- Closes a ball valve's body, holds one seat and carries the second pipe port.
- Distances run outward along the pipe from the ball's centre.
- Seat: 36.9 mm outside, 22.2 mm bore, backed by a flat face at 16 mm.
- Body's metal stop: 45° cone, 37 mm diameter at 16 mm, 40 mm at 17.5 mm.
- Seal ring: 40.3 × 42.2 mm, 1.5 mm thick free, on a shoulder at 17.5 mm in a 42.4 mm bore; to be squeezed to 1.2 mm.
- Body thread: M44 × 1.5 female, from 20 to 32 mm, where the body ends.
- Port: 1-11.5 NPT female, face at 43 mm; passage 22 mm.
- Tightened to 200 N m; thrust 14.5 kN at the 104 bar test.
- A spanner must hold it while the pipe is screwed in.
- It must be visible from outside that the inner stop is met.
- Water, oil and process liquids; 20,000 a year.

The metal stop has to meet before anything else, so the head's face is at 32.5 mm. That leaves a visible 0.5 mm gap to the body.

The matching cone has 181 mm² of projected area. At 200 N m the thread pulls about 200/(0.2 × 0.044) = 23 kN, so the cone bears 125 MPa, under the 205 MPa yield of cast 316. The same pull exceeds the 14.5 kN test thrust. Beyond the cone, a 40 mm land guides the seal ring, and a face at 18.7 mm squeezes it to 1.2 mm.

An investment casting gives the six flats, 44.5 mm across, without milling. Turning then cuts the seat face, cone, thread and port, and the part is passivated. A 3 mm wide neck of 41.8 mm under the head gives the threading tool its run-out; about 8 mm of full thread remains.

The part in CadQuery (millimetres):

```python
"""Cap."""

import math

import cadquery as cq

END = 43
FLATS = 44.5
FLAT_COUNT = 6
NPT_D = 33.15
NPT_BORE = 29.8
NPT_TAPER = 1 / 16
NPT_MOUTH = 35
NPT_LENGTH, NPT_RUN, NPT_DEPTH, THROAT_DEPTH = 17.5, 18.5, 22, 24.5  # depths of thread, run-out, relief and throat
COLLAR_END = 32
CHAMBER_D, SEAT_BACK, SHOULDER, STOP_CONE = 37, 16, 17.5, 1.5
CAP_THREAD = 44
CAP_GAP, CAP_D, CAP_FACE, CAP_EDGE = 0.5, 47.5, 44, 1.3
NECK_D, NECK_W, NOSE_D, NOSE_L = 41.8, 3, 42, 1.8
BORE = 22
BODY_SEAL_T = 1.2
NPT_ROOT = NPT_D - NPT_TAPER * NPT_RUN  # the thread is drawn plain, at the major diameter of its small end
NPT_FOOT = NPT_BORE - NPT_TAPER * NPT_DEPTH
CAP_HEAD = COLLAR_END + CAP_GAP


def port_profile():
    """(radius, distance from the ball's centre) of a port: thread, relief and throat."""
    return [(NPT_MOUTH / 2, END), (NPT_ROOT / 2, END - (NPT_MOUTH - NPT_ROOT) / 2), (NPT_ROOT / 2, END - NPT_LENGTH),
            (NPT_D / 2, END - NPT_LENGTH), (NPT_D / 2, END - NPT_DEPTH), (NPT_FOOT / 2, END - NPT_DEPTH),
            (BORE / 2, END - THROAT_DEPTH), (BORE / 2, SEAT_BACK)]


def turned(profile):
    """A closed (radius, z) profile revolved about Z."""
    return cq.Workplane("XZ").polyline(profile).close().revolve(360, (0, 0, 0), (0, 1, 0))


def cap_spigot():
    """(radius, distance from the ball's centre) of the cap's spigot, from the seat to the head."""
    seal_face, stop_r = SHOULDER + BODY_SEAL_T, CHAMBER_D / 2 + STOP_CONE
    lead = (CAP_THREAD - NOSE_D) / 2
    return [(stop_r - (SHOULDER - SEAT_BACK), SEAT_BACK), (stop_r, SHOULDER), (stop_r, seal_face), (NOSE_D / 2, seal_face),
            (NOSE_D / 2, seal_face + NOSE_L), (CAP_THREAD / 2, seal_face + NOSE_L + lead), (CAP_THREAD / 2, CAP_HEAD - NECK_W),
            (NECK_D / 2, CAP_HEAD - NECK_W), (NECK_D / 2, CAP_HEAD)]


def cap_head():
    """The cap's cast head with its spanner flats, about the Z axis."""
    blank = turned([(0, CAP_HEAD), (CAP_FACE / 2, CAP_HEAD), (CAP_D / 2, CAP_HEAD + (CAP_D - CAP_FACE) / 2),
                    (CAP_D / 2, END - CAP_EDGE), (CAP_FACE / 2, END), (0, END)])
    return (
        cq.Workplane("XY")
        .workplane(offset=CAP_HEAD)
        .polygon(FLAT_COUNT, FLATS / math.cos(math.pi / FLAT_COUNT))
        .extrude(END - CAP_HEAD)
        .intersect(blank)
    )


result = (
    cap_head()
    .union(turned([(0, SEAT_BACK), *cap_spigot(), (0, CAP_HEAD)]))
    .cut(turned([(0, END), *port_profile(), (0, SEAT_BACK)]))
)
```
